The last piece to close a vacuum capacitor in the furnace, this part takes a strap on its outer face, z = 0, clamped by an M6 screw in a 9.94 mm steel insert that with its filler fills the axis from z = 0.1 to 12.5 mm. It lands at z = 3.6 on a filler ring over a copper collar, 47 mm outside and 42 inside; the ring's waves hold it 0.2 mm higher while gas is pumped out. Inside it carries a 0.2 mm strip, root edge at z = 4.9, wound clockwise in seven turns from radius 10 to 17.7 mm, and slides on a 2.99 mm ceramic pin ending at z = 15.2, with a flat along it that vents the socket; parts at 8 kV come as near as z = 7.1 between the turns and z = 29 on the axis, a furnace bar at y = 23.2 mm, parallel to the line through the strip's ends, which both lie on the +x side of the axis, sets its angle, and 5,000 are made a year.

Strap current, heat and vacuum brazing call for oxygen-free copper. A cold-formed disc with a post is turned on both sides, then grooved and reamed.

The flange is 3.6 mm thick. A spigot, 41.85 mm across, rises 1.9 mm above it and keeps the collar in line with 0.15 mm of play, so the lid can sink. Three flats on the spigot, 20 mm from the axis, let gas out. They stop 0.1 mm above the flange, so the sealing land is unbroken.

The post, 13 mm across, ends at z = 23. It leaves 1.5 mm of copper round the insert's blind seat and 6 mm to the live part at z = 29. Its 3 mm reamed socket is 8.5 mm deep, beyond the pin's end. The strip stands in a 60-degree vee groove, 0.8 mm deep, wound clockwise. A flat on the rim meets the bar.

CAD program (build123d, mm):

```python
"""Lid."""

from itertools import pairwise
from math import radians, tan
from build123d import *

RIM_D = 47
EDGE_R = 0.6
NECK_BORE = 42  # bore of the collar
FLOOR = 5.5  # thickness through flange and spigot
LID_H = 3.6
SEAM_CHAMFER = 0.1
SPIGOT_D = NECK_BORE - 0.15  # keeps the collar in line, with play so that the lid sinks freely
LEAD_IN = 0.3
VENTS = 3  # flats on the spigot, through which the furnace pumps the inside out
VENT_AT = 20
VENT_Z = LID_H + 0.1  # they stop short of the seal land
INDEX_AT = RIM_D / 2 - 0.3  # a flat at the back, y = 23.2, meets the furnace bar and so clocks the spiral
CIRCLE_D = 35  # scribed round the contact face
CIRCLE_DEPTH = 0.2
SEAT_D = 10
SEAT_DEPTH = 12.5
MOAT_D = 12  # the groove round the insert keeps spare filler off the contact face
MOAT_DEPTH = 1
MOAT_CHAMFER = 0.5
BOSS_D = 13  # the post also shuts the insert's seat off from the vacuum
BOSS_TOP = 23  # leaves 6 of bare pin to the live part at z = 29, 1.3 kV/mm at the test voltage
BOSS_R = 2.5
SOCKET_D = 3  # reamed H7; so slim that it outgrows the pin by only 0.02 at brazing heat
SOCKET_DEPTH = 8.5
PILOT_D = SOCKET_D - 0.2
PILOT_DEPTH = SOCKET_DEPTH + 0.5
STRIP = 0.2
GAP = 0.35  # 23 kV/mm at the test voltage
TURNS = 7
SPIRAL_START = 10  # radius of the inner end
GUIDE_DEPTH = 0.8
VEE_ANGLE = 60  # the vee centres the strip and holds filler round its edge
LID_HAND = -1
PITCH = 2 * (STRIP + GAP)
VEE_SLOPE = tan(radians(VEE_ANGLE / 2))


def half_turns(offset=0):
    """The spiral as tangent half circles: where each leaves the x axis and where it meets it again."""
    return list(pairwise((-1) ** k * (SPIRAL_START + offset + k * PITCH / 2) for k in range(round(2 * TURNS) + 1)))


def spiral(turns, hand):
    """The line through those half turns: anticlockwise from the inner end if hand is 1, clockwise if -1."""
    with BuildLine() as path:
        for a, b in turns:
            ThreePointArc((a, 0), ((a + b) / 2, hand * (a - b) / 2), (b, 0))
    return path.wire()


def end_plate(blank, hand):
    """Gives an end its post, pin socket, blind insert seat, scribed circle, index flat and guide groove."""
    with BuildPart() as end:
        add(blank)
        fillet(end.edges().sort_by(Axis.Z)[0], EDGE_R)
        with BuildSketch(Plane.XY.offset(FLOOR)):
            Circle(BOSS_D / 2)
        extrude(amount=BOSS_TOP - FLOOR)
        fillet(end.edges(Select.LAST).sort_by(Axis.Z)[-1], BOSS_R)
        with Locations((0, 0, BOSS_TOP)):
            CounterSinkHole(SOCKET_D / 2, SOCKET_D / 2 + LEAD_IN, SOCKET_DEPTH, counter_sink_angle=VEE_ANGLE)
            Hole(PILOT_D / 2, PILOT_DEPTH)
        with Locations(-Plane.XY):
            CounterBoreHole(SEAT_D / 2, MOAT_D / 2, MOAT_DEPTH, SEAT_DEPTH)
        chamfer(end.edges().group_by(Axis.Z)[0].sort_by(SortBy.RADIUS)[0], MOAT_CHAMFER)
        with BuildSketch(Plane.XZ), Locations((CIRCLE_D / 2, 0)):
            Triangle(a=2 * CIRCLE_DEPTH * VEE_SLOPE, A=VEE_ANGLE, B=90 - VEE_ANGLE / 2, align=(Align.CENTER, Align.MIN))
        revolve(axis=Axis.Z, mode=Mode.SUBTRACT)
        split(bisect_by=Plane.XZ.offset(-INDEX_AT))
        with BuildSketch(Plane.XZ), Locations((SPIRAL_START, FLOOR)):
            Polygon((0, -GUIDE_DEPTH), (GUIDE_DEPTH * VEE_SLOPE, 0), (-GUIDE_DEPTH * VEE_SLOPE, 0), align=None)
        sweep(path=Pos(Z=FLOOR) * spiral(half_turns(), hand), mode=Mode.SUBTRACT)
        with Locations(*((x, 0, FLOOR - GUIDE_DEPTH / 2) for x in (SPIRAL_START, half_turns()[-1][1]))):
            Cone(0, GUIDE_DEPTH * VEE_SLOPE, GUIDE_DEPTH, mode=Mode.SUBTRACT)
    return end.part


with BuildPart() as lid:
    with BuildSketch(Plane.XZ) as section:
        Rectangle(RIM_D / 2, LID_H, align=Align.MIN)
        Rectangle(SPIGOT_D / 2, FLOOR, align=Align.MIN)
        chamfer(section.vertices().group_by(Axis.X)[-1].sort_by(Axis.Y)[-1], SEAM_CHAMFER)
        chamfer(section.vertices().group_by(Axis.Y)[-1].sort_by(Axis.X)[-1], LEAD_IN)
    revolve(axis=Axis.Z)
    with BuildSketch(Plane.XY.offset(VENT_Z)), PolarLocations(VENT_AT, VENTS):
        Rectangle(RIM_D / 2, RIM_D / 2, align=(Align.MIN, Align.CENTER))
    extrude(amount=FLOOR, mode=Mode.SUBTRACT)

result = end_plate(lid.part, LID_HAND)
```
